A water-cooled copper electrode brings 100 A at 12 V up through the earthed base plate of a vacuum chamber. This part insulates it there and helps to seal it.

Heights are from the plate's underside, on the electrode's axis.

- The plate is 20 mm thick, with a 13 mm hole. Its underside has a groove round the hole for a 15 x 2 mm O-ring.
- The electrode has a 10 mm stem and a plain shoulder, 32 mm across, that faces up at -4 mm. A second 15 x 2 mm O-ring has to seal against it.
- Two 3 mm ceramic pins, 13 mm either side of the axis, run from the shoulder into the plate and stop the electrode from turning.
- A PEEK collar 20 mm across rests on the plate's top and insulates the nut from it. A nut above it, tightened to 3 N m, pulls the shoulder up with 3 / (0.2 x 0.010) = 1500 N.
- Vacuum inside is 1e-5 mbar.
- Number needed: 30 a year.

The sleeve must insulate, hold vacuum and stay the same thickness under a lasting 1500 N. The flange bears on about 500 mm² of the plate, so it sees 3 MPa. PTFE would creep and let the nut go slack. PEEK holds, and at 30 a year it is turned from rod.

A flange of 32 x 4 mm fills the space between shoulder and plate. Its lower face has the groove that the electrode lacks. The groove is 1.5 mm deep, which squeezes the 2 mm ring by 25 % and leaves 2.5 mm of flange above it. The upper face is plain, as the plate has its own groove.

The pins pass through 3.1 mm holes outside both O-rings, so they open no leak.

A spigot, 12.9 mm outside and 10.1 mm inside, keeps the stem off the plate's hole. It ends 1 mm below the plate's top, so that the collar bears on the plate and not on the sleeve.

The part in build123d (millimetres):

```python
"""Electrode sleeve. Insulates the electrode in the plate. The flange's lower face is on z = 0, 4 mm below the plate's underside"""

from build123d import *

GROOVE_DEPTH, GROOVE_WIDTH = 0.75, 1.35  # O-ring grooves, in cords
PLATE_T = 20
ELECTRODE_THREAD = 10  # M10 x 1
ELECTRODE_HOLE = 13
SLEEVE_T = 4
ELECTRODE_SEAL = (15, 2)
ELECTRODE_FLANGE = 32
KEY_PINS = [(-13, 0), (13, 0)]
KEY_PIN_HOLE = 3.1
STANDING = (Align.CENTER, Align.CENTER, Align.MIN)


def outline(points, plane=Plane.XY):
    """A polygon on a plane; a third number rounds that corner."""
    plain = [p[:2] for p in points]
    clockwise = sum(a[0] * b[1] - a[1] * b[0] for a, b in zip(plain, plain[1:] + plain[:1])) < 0
    with BuildSketch(plane) as sketch:
        Polygon(*(plain[::-1] if clockwise else plain), align=None)
        for u, v, radius in (p for p in points if len(p) == 3 and p[2]):
            fillet(sketch.vertices().sort_by_distance((u, v, 0))[0], radius)
    return sketch.sketch


def turned(*profile, mode=Mode.ADD):
    """Revolves a profile of (diameter, z) about z."""
    revolve(outline([(d / 2, *rest) for d, *rest in profile], Plane.XZ), Axis.Z, mode=mode)


def holes(d, points, z0, z1):
    with Locations(*[(x, y, z0) for x, y in points]):
        Cylinder(d / 2, z1 - z0, align=STANDING, mode=Mode.SUBTRACT)


def face_groove(seal, z, way, points=((0, 0),), plane=Plane.XY):
    """Grooves for an O-ring (bore, cord) in the face at z, sunk up (1) or down (-1)."""
    bore, cord = seal
    with BuildSketch(plane.offset(z)) as rings, Locations(*points):
        Circle(bore / 2 + GROOVE_WIDTH * cord)
        Circle(bore / 2, mode=Mode.SUBTRACT)
    extrude(rings.sketch, way * GROOVE_DEPTH * cord, mode=Mode.SUBTRACT)


bore = ELECTRODE_THREAD + 0.1
with BuildPart() as sleeve:
    turned((bore, 0), (ELECTRODE_FLANGE, 0), (ELECTRODE_FLANGE, SLEEVE_T), (ELECTRODE_HOLE - 0.1, SLEEVE_T),
           (ELECTRODE_HOLE - 0.1, SLEEVE_T + PLATE_T - 1), (bore, SLEEVE_T + PLATE_T - 1))
    holes(KEY_PIN_HOLE, KEY_PINS, 0, SLEEVE_T)
    face_groove(ELECTRODE_SEAL, 0, 1)

result = sleeve.part
```
